- Closes a soft conical socket on a discharge tube, so that the tube neither leaks nor slips. Tightened by fingers.
- The tube is 3 mm across and passes right through.
- Measured back from the socket's small end: a cone from 4.6 to 6.6 mm over the first 2 mm, a plain 6.6 mm neck to 5 mm, an M8 x 1 male thread from 5 to 12 mm, and a hexagon's face at 14 mm.
- The walls of the arm around it leave about 12.2 mm of width.
- 1 bar in the tube pushes it out with about 0.7 N.
- Drops of reagent may reach it from outside; 15 to 40 °C.
- Yearly need: 10,000.

The tube pushes with under 1 N. Fingers load the thread far more: 0.1 N·m on M8 pulls with about 60 N (0.1 / (0.2 x 0.008)), which is under 1 N/mm² of shear over the 6 mm of full thread engaged, so PP is enough. The liquid stays inside the tube, and PP stands drops of most reagents from outside; concentrated nitric acid and other strong oxidisers make it brittle in time, so they must be wiped off. The nut is moulded with its inner cone, then drilled to size and tapped M8 x 1.

The inner cone has the socket's own angle, 1 mm of radius in 2 mm of length, so it presses the soft end evenly onto the tube. It ends in a 3.4 mm hole, which passes the 3 mm tube freely.

The thread is 8 mm long. Behind it the 7 mm core runs on for 1.6 mm before the cone starts; this gives the tap room and clears the 6.6 mm neck. Seated, the nut starts 2 mm short of the hexagon, and the male thread reaches 7 mm into the nut's 8 mm. That leaves about 1 mm of travel for tightening, which closes the cone by 0.5 mm of radius.

Outside it is 12 mm across, to pass between the arm's walls. Eight flutes, 0.5 mm deep, give the fingers a hold and still leave about 1.5 mm of wall over the thread.

The model, in OpenSCAD:

```openscad
/*
Chuck nut.

z = 0 is its open end, towards the hexagon; the seated socket's small end lies at z = 12.
CONE_START, CONE_END and CHUCK_NUT_START count from a point 37 mm behind that small end.
*/

$fn = 96;

DRAFT = 0.7;
FINE = 1;  // pitch of the thread
CHUCK_D = 8;
CONE_D = 6.6;
CONE_TIP_D = 4.6;
CONE_START = 35;
CONE_END = 37;
CHUCK_NUT_D = 12;
CHUCK_NUT_H = 13.5;
CHUCK_NUT_THREAD = 8;
CHUCK_NUT_START = 25;
TUBE_D = 3;
eps = 0.01;

r = CHUCK_NUT_D / 2;
core = (CHUCK_D - FINE) / 2;
hole = TUBE_D / 2 + 0.2;
taper = (CONE_D - CONE_TIP_D) / 2 / (CONE_END - CONE_START);

function on_cone(radius) =
    [radius, CONE_END - CHUCK_NUT_START - (radius - CONE_TIP_D / 2) / taper];

// The draft narrows the body and widens its flutes towards the top.
module grip() {
    slope = tan(DRAFT);
    difference() {
        cylinder(h = CHUCK_NUT_H, r1 = r, r2 = r - CHUCK_NUT_H * slope);
        for (i = [0:7])
            rotate(22.5 + i * 45)
                translate([r + 0.5, 0, -eps])
                    cylinder(
                        h = CHUCK_NUT_H + 2 * eps,
                        r1 = 1 - eps * slope,
                        r2 = 1 + (CHUCK_NUT_H + eps) * slope
                    );
    }
}

module bore() {
    rotate_extrude()
        polygon([
            [0, -eps],
            [CHUCK_D / 2, -eps],
            [CHUCK_D / 2, CHUCK_NUT_THREAD],
            [core, CHUCK_NUT_THREAD],
            on_cone(core),
            on_cone(hole),
            [hole, CHUCK_NUT_H + eps],
            [0, CHUCK_NUT_H + eps],
        ]);
}

module nut() {
    difference() {
        grip();
        bore();
    }
}

nut();
```
